Please design the hand lever that tightens a slit clamp collar on a drum stand. All positions count from the axis of its pin.

The pin is 11.94 mm across, to turn freely in a 12 mm bore, and 18 mm long. An M6 draw bolt screws into the pin's middle, square to its axis, and runs through a flat-faced thrust piece to the far side of the clamp. Shut, the lever holds that face 11.2 mm from the axis. Opening it must let the face come at least 1.8 mm closer.

The bolt's pull is 700 N when shut. Players may push with up to 80 N. Drumming shakes the stand, and the lever must stay shut by itself. Shut, it hangs down beside the clamp, which ends 46 mm below the pin, and the fingers need to reach it there. It opens through 150° and then stops.

Its bearing faces will be greased. Outdoor use, 2,000 a year. It should be easy to spot.

I make the eye an eccentric: a 10 mm radius set 1.2 mm off the pin. Between shut and 150° open, the thrust face moves 2.1 mm.

The cam passes its highest point by 10° and lands on a flat heel. To open, it must first press the clamp a little tighter, so shaking does not free it.

A blade, 3 mm thick and 18 mm wide, runs down to an inturned toe 57 mm below the pin, clear of the clamp. With friction of 0.1, shutting takes 700 × (1.2 + 0.1 × 16) / 57 = 34 N. At 80 N the blade's root, 42 mm above the hand, sees 80 × 42 / 27 = 124 MPa, about half of what 6061-T6 stands.

A 6.5 mm slot through the eye lets the lever turn past the bolt. Its floor meets the bolt at 150° and is the stop.

The outline is constant across the width, so levers are sawn from an extruded profile. Bore and slot are machined, and red anodising makes it easy to find.

The model, in CadQuery:

```python
"""Cam lever."""

from math import cos, radians, sin, tan
import cadquery as cq

PIN_D = 12
CAM_R, CAM_ARC, THROW, OVER_CENTRE = 10, 210, 1.2, 10
BLADE_X, BLADE_T, HEEL, WEB, KNEE, TOE_L, TOE_SLOPE = -5.5, 3, 7.5, 15, 57, 12, 23
LEVER_RADII = (12, 6, 1.4, 1.4, 3, 10, 1)  # neck, knee, toe twice, inner knee, web, heel
LEVER_W = 18
LEVER_SLOT = 6.5
SLOT_WAY = 71
SLOT_PAST = 2


def polar(length, angle):
    return cq.Vector(length * cos(radians(angle)), length * sin(radians(angle)))


def lever_body():
    """An eccentric eye, shut just past centre on its flat heel, and a blade with an inturned toe."""
    cam, back = polar(THROW, OVER_CENTRE), BLADE_X + BLADE_T
    neck, heel, toe = cam + polar(CAM_R, CAM_ARC), cam + polar(CAM_R, 0), cq.Vector(BLADE_X, -KNEE) + polar(TOE_L, -TOE_SLOPE)
    corners = [
        cq.Vector(BLADE_X, neck.y - (BLADE_X - neck.x) / tan(radians(CAM_ARC))),
        cq.Vector(BLADE_X, -KNEE),
        toe,
        toe + polar(BLADE_T, 90 - TOE_SLOPE),
        cq.Vector(back, BLADE_T * tan(radians(90 - TOE_SLOPE) / 2) - KNEE),
        cq.Vector(back, -WEB),
        cq.Vector(heel.x, -HEEL),
    ]
    body = (
        cq.Workplane("XY")
        .workplane(offset=-LEVER_W / 2)
        .moveTo(heel.x, heel.y)
        .threePointArc(cam + polar(CAM_R, CAM_ARC / 2), neck)
        .polyline(corners, includeCurrent=True)
        .close()
        .extrude(LEVER_W)
    )
    for corner, radius in zip(corners, LEVER_RADII):
        body = body.edges("|Z").edges(cq.selectors.NearestToPointSelector(corner.toTuple())).fillet(radius)
    return body


pin_hole = cq.Workplane("XY").circle(PIN_D / 2).extrude(LEVER_W, both=True)

# the slot's floor meets the draw bolt when the lever is open
slot = (
    cq.Workplane("XY")
    .box(2 * CAM_R, 4 * CAM_R, LEVER_SLOT)
    .translate((CAM_R - SLOT_PAST, 0, 0))
    .rotate((0, 0, 0), (0, 0, 1), SLOT_WAY)
)

result = lever_body().cut(pin_hole).cut(slot)
```
